A radio-frequency matching network sits in a machine's base, under water hoses that may leak. It needs a support that also keeps water off it.

- The network is a box 230 × 330 × 130 high, 4.5 kg. Each 230-wide end has two M5 threads, 180 apart and 30 above its underside.
- Its plugs are on one 330-long side and stand out by up to 50. The network slides in from the side.
- It stands in a steel drip tray, which can fill to 18.5 above its floor. The tray may not be pierced.
- Water can fall from anywhere above.
- The tray is 488 × 686 inside.
- Indoor air, wet at times.
- 20 a year.

One folded sheet can be both roof and stand. It is an upside-down channel of 1.5 mm S235. The legs are 182 high and are welded to the tray's floor, so no screw pierces it.

The legs' inner faces are 332 apart, 2 more than the network's length. At 330 there would be no play, and the coating takes about 0.1 on each face, so the network would not slide in. The screws draw the legs in by about 1 each. Four screws pass through them into its ends, 70 above the floor. The network then hangs with its underside at 40, which is 21.5 above the highest water. Each screw carries only 11 N.

The roof leaves about 10 above the box. Hood and legs are 310 long across the box's 230: 10 extra on the plain side and 70 over the plugs, which stand out by 50. Those two sides stay open, so the network slides in and its cables leave freely.

The outline and the screw holes are laser-cut, and two bends finish it. It is coated together with the tray after welding.

CAD program (CadQuery, mm):

```python
"""Drip hood, drawn upside down: the roof's outer face lies on z = 0 and the legs point up. The plugs are toward +x."""

import cadquery as cq

CLEAR = {2: 2.4, 3: 3.4, 4: 4.5, 5: 5.5, 6: 6.6, 8: 9, 10: 11}
SKIN_T = 1.5
MATCH_BOX = (230, 330, 130)
MATCH_PLAY = 2  # lets the box slide in between the coated legs
MATCH_Z = 40
MATCH_SCREWS = [(s * 90, 30) for s in (-1, 1)]
DRIP_HOOD_EAVES, DRIP_HOOD_TOP = (10, 70), MATCH_BOX[2] + 12  # the long eave covers its plugs
DRIP_HOOD_X = (DRIP_HOOD_EAVES[1] - DRIP_HOOD_EAVES[0]) / 2

leg = MATCH_Z + DRIP_HOOD_TOP
length = MATCH_BOX[0] + sum(DRIP_HOOD_EAVES)
width = MATCH_BOX[1] + MATCH_PLAY  # between the legs

inside = (
    cq.Workplane("XY", origin=(0, 0, SKIN_T))
    .box(length, width, leg, centered=(True, True, False))
    .edges("|X and <Z")
    .fillet(SKIN_T)
)

screw_holes = (
    cq.Workplane("XZ")
    .pushPoints([(x - DRIP_HOOD_X, DRIP_HOOD_TOP - z) for x, z in MATCH_SCREWS])
    .circle(CLEAR[5] / 2)
    .extrude(MATCH_BOX[1], both=True)
)

result = (
    cq.Workplane("XY")
    .box(length, width + 2 * SKIN_T, leg, centered=(True, True, False))
    .edges("|X and <Z")
    .fillet(2 * SKIN_T)
    .cut(inside)
    .cut(screw_holes)
)
```
